A short, straight rubber hose, 33 mm outside and 153 mm long, carries chilled water from a tank to a pump. In humid rooms it would drip on the deck. We need insulation for its middle.

Measured from one end of the hose, the first 36 mm and the last 36 mm belong to the hose clips, and are covered later by separate foam cuffs 66 mm in diameter. Your part should meet both cuffs and not stand out beyond them. It goes on before the hose is fitted at its second end. Water 9 °C at the lowest, room air up to 40 °C. It carries no load. One per machine, 400 machines a year.

The hose is still open at one end when the insulation goes on, so no slit is needed: a length of closed-cell foam tube slides over it. It is simply sawn from stock.

Between the two cuffs lie 153 - 2 × 36 = 81 mm, and that is the length. The bore is 33.1 mm, close on the hose, so that little damp air gets between them. The outside is 56 mm, 5 mm inside the cuffs' surface all round.

That leaves 11.5 mm of foam. Taking 0.035 W/mK for the foam and 8 W/m²K for still air, its surface stays near 33 °C in a 40 °C room. It should sweat only when the air there is above about two thirds of saturation.

The part in CadQuery (millimetres):

```python
"""Pump sleeve."""

import cadquery as cq

TANK_PORT_X = 240
PUMP = (-103, 232, 240)
SUCTION_END = 140
HOSE_D = 33
SLEEVE_D = 56
ELBOW = 34
TAIL_HEX = 8
CUFF_L = 44
PUMP_HOSE = [(PUMP[0] + SUCTION_END + TAIL_HEX, *PUMP[1:]), (TANK_PORT_X - ELBOW - TAIL_HEX, *PUMP[1:])]

short = CUFF_L - TAIL_HEX
length = PUMP_HOSE[1][0] - PUMP_HOSE[0][0] - 2 * short

result = (
    cq.Workplane("YZ", origin=(short, 0, 0))
    .circle(SLEEVE_D / 2)
    .circle((HOSE_D + 0.1) / 2)
    .extrude(length)
)
```
